In a ring-shaped plasma chamber, gas comes down two legs and joins at an outlet. This part is the lower end of that ring. Datum: gas axis and lower face.

- Outlet plate below: bore 50 mm, O-ring 62 × 2.62 mm on a flat face, M5 screws on 100 × 54 mm.
- Legs: axes at ±50 mm, bore 26 mm. Each stands on a ceramic ring (38 outside, 29.2 inside, 3 thick; 2.62 mm O-ring round it) that must rise 2 mm above this part's top, at 73 mm. A 29 mm lip on the leg reaches 2 mm below that top and must not touch.
- A ferrite core surrounds each joint from 57 mm up, on a 5 mm cushion with a 52 mm bore.
- Cold plates at ±36 mm, 52 mm high; M5 screws 28.3 mm up, at ±23 and ±69 mm.
- Clamping: 5 kN per leg. Heat: up to 3.6 kW.
- Fluorine plasma; no loop corner near 90° or sharper.
- 2.5 kg at most. 1,000 a year.

Heat, fluorine and the mass limit lead to 6061-T6, milled and hard anodised. The part has about 0.65 litres of metal; in copper that would be 5.8 kg.

The body is 180 × 72 × 52 mm, with two 52 mm necks rising 21 mm into the cores. Two 25 mm branches climb at 30° from the axis to the legs, so every corner of the loop is 120°. Such a bore crosses the lower face over 50 mm (25 / sin 30°). The 54 mm throat therefore lets the cutter in from below, without an outside hole to plug.

With 3.6 kW through two flanks, each flat over 174 × 52 mm, the 23.5 mm of metal beside a branch costs about 28 K. The flanks stay uncoated for the cold plates.

Each ring sits 1 mm deep, which leaves its 2 mm above the neck. A recess 31 mm wide and 3 mm deep keeps 1 mm round and below the leg's lip. The ring presses on 379 mm²: 5 kN gives 13 MPa.

The part in OpenSCAD (millimetres):

```openscad
// Lower block. Two branches rise from the throat at z = 0 to the legs: a third of the hexagonal loop.

$fn = 96;
eps = 0.01;

SIDES = [-1, 1];

// M5 thread
M5_D = 5;
M5_PITCH = 0.8;
M5_CORE = 4.2;

T = 2;
PORT_Z = 33.3;
PLATE_T = 18;
BLOCK_L = 180;
BLOCK_W = 72;
BLOCK_H = 52;
BLOCK_R = 3;
NECK_H = 21;
NECK_TOP = BLOCK_H + NECK_H;
LEG_X = 50;
LEG_BORE = 26;
BRANCH_BORE = 25;
BRANCH_ANGLE = 30;
LEG_BORE_DEPTH = 35 + NECK_H;
BRANCH_L = LEG_X / cos(BRANCH_ANGLE);
THROAT_D = 54;
THROAT_DEPTH = 12;
GLAND = 2;
RING_OD = 38;
RING_T = 3;
SEAT_PLAY = 0.2;
LIP_D = 29;
LIP_H = 4;
ARC_GAP = 1;
LIP_RECESS = LIP_D + 2 * ARC_GAP;
LIP_RECESS_DEPTH = LIP_H - GLAND + ARC_GAP;
BLOCK_Z = T + PLATE_T;
LEG_D = 52;
LEAD_IN = 0.4;
BLOCK_HOLES = [for (i = SIDES, j = SIDES) [i * 100 / 2, j * 54 / 2]];
BLOCK_TAP = 13;
TUBE_R = 15;
FLANK_X = [-69, -23, 23, 69];
FLANK_Z = PORT_Z + TUBE_R - BLOCK_Z;

// A hole down from z = 0, open at the top.
module bore(d, depth) {
    translate([0, 0, -depth])
        cylinder(d = d, h = depth + eps);
}

module tap_m5(depth) {
    bore(M5_CORE, depth + 3 * M5_PITCH);
    bore(M5_D, depth);
}

module slab(size, radius, height) {
    linear_extrude(height)
        offset(r = radius)
            square([size[0] - 2 * radius, size[1] - 2 * radius], center = true);
}

// The neck reaches into the block by 1 mm and has a chamfered top edge.
module neck() {
    rotate_extrude()
        polygon([
            [0, BLOCK_H - 1],
            [LEG_D / 2, BLOCK_H - 1],
            [LEG_D / 2, NECK_TOP - LEAD_IN],
            [LEG_D / 2 - LEAD_IN, NECK_TOP],
            [0, NECK_TOP]
        ]);
}

// Leg bore, lip recess and ring seat with its lead-in, down from the top of the neck.
module leg_bores() {
    seat_d = RING_OD + SEAT_PLAY;
    bore(LEG_BORE, LEG_BORE_DEPTH);
    bore(LIP_RECESS, LIP_RECESS_DEPTH);
    bore(seat_d, RING_T - GLAND);
    translate([0, 0, -LEAD_IN])
        cylinder(d1 = seat_d, d2 = seat_d + 2 * (LEAD_IN + eps), h = LEAD_IN + eps);
}

difference() {
    union() {
        slab([BLOCK_L, BLOCK_W], BLOCK_R, BLOCK_H);
        for (s = SIDES)
            translate([s * LEG_X, 0, 0])
                neck();
    }

    translate([0, 0, -eps])
        cylinder(d = THROAT_D, h = THROAT_DEPTH + eps);

    for (s = SIDES) {
        translate([s * LEG_X, 0, NECK_TOP])
            leg_bores();
        // where bores meet, the edges are blended by hand before coating
        rotate([0, 180 + s * (90 - BRANCH_ANGLE), 0])
            bore(BRANCH_BORE, BRANCH_L);
    }

    for (p = BLOCK_HOLES)
        translate([p[0], p[1], 0])
            rotate([180, 0, 0])
                tap_m5(BLOCK_TAP);

    for (s = SIDES, x = FLANK_X)
        translate([x, s * BLOCK_W / 2, FLANK_Z])
            rotate([-90 * s, 0, 0])
                tap_m5(BLOCK_TAP);
}
```
